This plate closes the body of a small camera quadcopter and carries its battery. Measure from the plate's centre, nose toward −y, in mm.

It lies on four standoffs, 5 across, with M3 threads at (±14, ±45). On top sits a 100 g pack, 60 long, centred at y = 7. A strap 20 wide and 2 thick holds it, passing under the plate, and must be able to shift about 10 fore and aft. An action camera's mount, 35 wide, covers y = −49 to −29 and shares the two front screws. Two battery leads, 3.3 thick, rise through the plate near x = 0, y = 40.

In a 10 g landing pack and camera together press down with 22 N. Propeller ducts stand on both sides; at the plate's middle, stay within 28 of the centreline. Every gram counts. We make 300 a year.

The load is modest, so the job is to remove metal without losing the path from pack to standoffs. I rout the plate from 2 mm 7075-T6. Each side keeps a strip at least 3.4 mm wide between the middle openings and the strap slot. If those two strips alone carried 22 N across the 90 mm between standoffs, the stress would be 11 × 90/4 / 2.27 = 110 MPa, far below yield.

A ring with a 24 mm window sits in the middle, and four 4 mm bars run from it to the screw pads, so the pack's load also reaches the standoffs directly. The rear opening between the bars passes the battery leads.

The body is 36 mm wide, too narrow for slots outside those strips, so ears widen it to 45 mm over the middle 40 mm. The slots are 32 × 3 mm, which lets a 20 mm strap shift by 11 between the rounded ends. Inside corners are at least 0.8 mm in radius, for a 1.5 mm cutter.

The part in FreeCAD (millimetres):

```python
"""Top plate."""

import FreeCAD as App
import Part
from FreeCAD import Vector

MOTOR_Y = 45
POST_X = 14  # the standoffs stand in line with the motors
CORNERS = [(1, -1), (-1, -1), (-1, 1), (1, 1)]  # front left, front right, rear right, rear left
M3_CLEAR = 3.2
BODY_W = 36
BODY_L = 98
BODY_R = 4
TOP_T, EAR_W, EAR_L, EAR_R = 2, 45, 40, 3
STRAP_SLOT, STRAP_X = (32, 3), 18.2
WINDOW_D, RING_D, LATTICE, LATTICE_R = 24, 31, (26.6, 90), 0.8
BAR_W, BAR_ROOT, BAR_ANGLE, SCREW_PAD_D = 4, 15, 29, 12
POSTS = [(a * POST_X, b * MOTOR_Y) for a, b in CORNERS]
Z = Vector(0, 0, 1)


def upright_edges(shape):
    """The edges that run through the thickness of the plate."""
    return [e for e in shape.Edges if e.BoundBox.ZLength > TOP_T / 2]


def centred_box(width, length):
    """A box of the plate's thickness, centred on the Z axis."""
    return Part.makeBox(width, length, TOP_T, Vector(-width / 2, -length / 2, 0))


def strap_slot(x):
    """A slot along Y with round ends, centred at x."""
    length, width = STRAP_SLOT
    r = width / 2
    y = length / 2 - r
    a, b = Vector(x + r, -y, 0), Vector(x + r, y, 0)
    c, d = Vector(x - r, y, 0), Vector(x - r, -y, 0)
    wire = Part.Wire([
        Part.LineSegment(a, b).toShape(),
        Part.Arc(b, Vector(x, y + r, 0), c).toShape(),
        Part.LineSegment(c, d).toShape(),
        Part.Arc(d, Vector(x, -y - r, 0), a).toShape(),
    ])
    return Part.Face(wire).extrude(Vector(0, 0, TOP_T))


body = centred_box(BODY_W, BODY_L)
body = body.makeFillet(BODY_R, upright_edges(body))
ears = centred_box(EAR_W, EAR_L)
ears = ears.makeFillet(EAR_R, upright_edges(ears))
plate = body.fuse(ears).removeSplitter()

# lattice openings: what the ring, the bars and the screw pads leave free
keep = [Part.makeCylinder(RING_D / 2, TOP_T)]
for a, b in CORNERS:
    bar = Part.makeBox(MOTOR_Y, BAR_W, TOP_T, Vector(0, -BAR_W / 2, 0))
    bar.rotate(Vector(0, 0, 0), Z, b * (90 - a * BAR_ANGLE))
    bar.translate(Vector(0, b * BAR_ROOT, 0))
    pad = Part.makeCylinder(SCREW_PAD_D / 2, TOP_T)
    pad.rotate(Vector(0, 0, 0), Z, 90 - a * 90)  # seam to the outside
    pad.translate(Vector(a * POST_X, b * MOTOR_Y, 0))
    keep += [bar, pad]
lattice = centred_box(*LATTICE)
for shape in keep:
    lattice = lattice.cut(shape)

openings = []
for opening in lattice.Solids:
    corners = [e for e in upright_edges(opening) if abs(e.CenterOfMass.x) > BAR_W / 2]
    opening = opening.makeFillet(LATTICE_R, corners)
    roots = [e for e in upright_edges(opening) if abs(e.CenterOfMass.x) < LATTICE_R]
    if roots:
        opening = opening.makeFillet(BAR_W / 2, roots)
    openings.append(opening)

openings.append(Part.makeCylinder(WINDOW_D / 2, TOP_T))
openings += [strap_slot(-STRAP_X), strap_slot(STRAP_X)]
openings += [Part.makeCylinder(M3_CLEAR / 2, TOP_T, Vector(x, y, 0)) for x, y in POSTS]
for opening in openings:
    plate = plate.cut(opening)

result = plate.removeSplitter()
Part.show(result)
```
